Design the holder in which a 15 ml tube hangs, swings and spins.

Heights are from the centre plane of the ring that carries it. The ring is 3 mm round wire, 20.2 mm inside. The holder drops in from above and lifts out by hand. The tube is 17 mm across and 120 mm long, with a conical end. Its tip sits 89 mm below the plane on a loose rubber pad that will be made to fit your floor; leave 3 to 4 mm for it. Moulded tubes, 15.4 mm across at 22 mm above the tip, must fit too.

Stay below 19 mm above the plane, so that caps clear, and above 105 mm under it. The fork around the ring is 27.9 mm wide. At 3,000 rpm the tube presses on the floor with 250 N, and the holder loads the ring with about 315 N in all. Aim for a third of yield. Steam and ethanol are routine. Volume: 20,000 a year.

The tube's force runs from the floor up the wall to the ring, so the holder is a closed sleeve with a collar. It is injection moulded in medical polypropylene, which bears steam.

The bore runs from 17.3 to 17.5 mm and the body from 19.3 to 19.9 mm. That gives a little draft, a wall of 1.0 to 1.2 mm and 0.3 mm of play in the ring. Below, the bore narrows to 15.8 mm to guide moulded tubes. The wall is thinnest near there, at 0.8 mm: 250 / 47 = 5.3 MPa from the tube, against a limit of about 10.

A flat shoulder would touch the wire along a line. Mine is hollowed to the wire, which gives about 75 mm² and 4.2 MPa, and centres the sleeve. A 2.5 mm fillet eases the neck below it, where I estimate 11 MPa; that needs a test.

The collar ends 18 mm above the plane. A funnel inside it leads the tube into the bore. The floor is 1.8 mm thick.

The part in FreeCAD (millimetres):

```python
"""Sleeve. Moulded bucket; the origin is its tip."""

import FreeCAD as App
import Part
from FreeCAD import Vector
from math import acos, asin, atan2, cos, hypot, radians, sin, tan

TUBE_PROUD = 13
TUBE_LENGTH = 120  # as the standard 15 ml tube
SLEEVE_TIP_R = 6.3
TAPER_TOP = 35
SHOULDER = 96
SLEEVE_LENGTH = 112.5
BODY_D_LOW, BODY_D_HIGH = 19.3, 19.9
COLLAR_D_LOW, COLLAR_D_HIGH = 22.7, 22.9
BAND_D, BAND_HEIGHT = 23.2, 3.5
MOUTH_D = 19.6
LIP_R, NECK_R = 0.5, 2.5
COVE_ANGLE = 65  # the shoulder is hollowed to the ring's wire, this far round from its crown
BORE_D_LOW, BORE_D_HIGH, BORE_END = 17.3, 17.5, 33.5  # standard hole for a 15 ml tube, which allows no more draft
LEAD_IN_D, LEAD_IN_Z, LEAD_IN_HEIGHT = 19.3, 95.5, 2.5  # funnel from the mouth into the bore
WAIST_D, WAIST_HEIGHT = 15.8, 22  # the standard 15 ml tube, 16.9 under its thread, has drafted to 15.4 where its cone begins
FLOOR = 1.8
WIRE_D = 3  # carries the pull at top speed at under a third of its yield as welded
RING_BORE = 20.2
RING_R = (RING_BORE + WIRE_D) / 2
PIVOT_Z = SHOULDER - WIRE_D / 2
TUBE_TOP = SLEEVE_LENGTH + TUBE_PROUD
SEAT_Z = TUBE_TOP - TUBE_LENGTH


def tip_points(tip_r, top_r, top_z, base=0):
    """A round tip and the cone that is tangent to it: the pole, a point on the arc, the tangent point, the cone's top."""
    centre = base + tip_r
    slope = atan2(top_z - centre, top_r) - acos(tip_r / hypot(top_r, top_z - centre))
    arc = [Vector(tip_r * cos(a), 0, centre + tip_r * sin(a)) for a in ((slope - radians(90)) / 2, slope)]
    return [Vector(0, 0, base), *arc, Vector(top_r, 0, top_z)]


SLEEVE_TIP = tip_points(SLEEVE_TIP_R, BODY_D_LOW / 2, TAPER_TOP)
SLEEVE_ROOM = tip_points(SLEEVE_TIP_R - FLOOR, WAIST_D / 2, SEAT_Z + WAIST_HEIGHT, FLOOR)


def round_corner(before, corner, after, radius):
    """Start, middle and end of the arc that rounds a corner between two straight lines."""
    u = (before - corner).normalize()
    v = (after - corner).normalize()
    half = u.getAngle(v) / 2
    reach = radius / tan(half)
    middle = corner + (u + v).normalize() * (radius / sin(half) - radius)
    return [corner + u * reach, middle, corner + v * reach]


band_z = SLEEVE_LENGTH - BAND_HEIGHT
inner, outer = radians(COVE_ANGLE), asin((2 * RING_R - COLLAR_D_LOW) / WIRE_D)
cove = [Vector(RING_R - WIRE_D / 2 * sin(a), 0, PIVOT_Z + WIRE_D / 2 * cos(a))
        for a in (inner, (inner + outer) / 2, outer)]
neck = Vector(BODY_D_HIGH / 2, 0, cove[0].z - (cove[0].x - BODY_D_HIGH / 2) * tan(inner))

band_low = Vector(BAND_D / 2, 0, band_z)
band_top = Vector(BAND_D / 2, 0, SLEEVE_LENGTH)
mouth = Vector(MOUTH_D / 2, 0, SLEEVE_LENGTH)
lead_in = Vector(LEAD_IN_D / 2, 0, LEAD_IN_Z + LEAD_IN_HEIGHT)

neck_arc = round_corner(SLEEVE_TIP[3], neck, cove[0], NECK_R)
band_arc = round_corner(band_low, band_top, mouth, LIP_R)
mouth_arc = round_corner(band_top, mouth, lead_in, LIP_R)

section = [
    Part.Arc(*SLEEVE_TIP[:3]).toShape(),
    *Part.makePolygon([*SLEEVE_TIP[2:], neck_arc[0]]).Edges,
    Part.Arc(*neck_arc).toShape(),
    Part.makeLine(neck_arc[2], cove[0]),
    Part.Arc(*cove).toShape(),
    *Part.makePolygon([cove[2], Vector(COLLAR_D_HIGH / 2, 0, band_z), band_low, band_arc[0]]).Edges,
    Part.Arc(*band_arc).toShape(),
    Part.makeLine(band_arc[2], mouth_arc[0]),
    Part.Arc(*mouth_arc).toShape(),
    *Part.makePolygon([
        mouth_arc[2], lead_in, Vector(BORE_D_HIGH / 2, 0, LEAD_IN_Z),
        Vector(BORE_D_LOW / 2, 0, BORE_END), *SLEEVE_ROOM[:1:-1]]).Edges,
    Part.Arc(*SLEEVE_ROOM[2::-1]).toShape(),
    Part.makeLine(SLEEVE_ROOM[0], SLEEVE_TIP[0]),
]
sleeve = Part.Face(Part.Wire(section)).revolve(Vector(0, 0, 0), Vector(0, 0, 1), 360)

result = sleeve
Part.show(result)
```
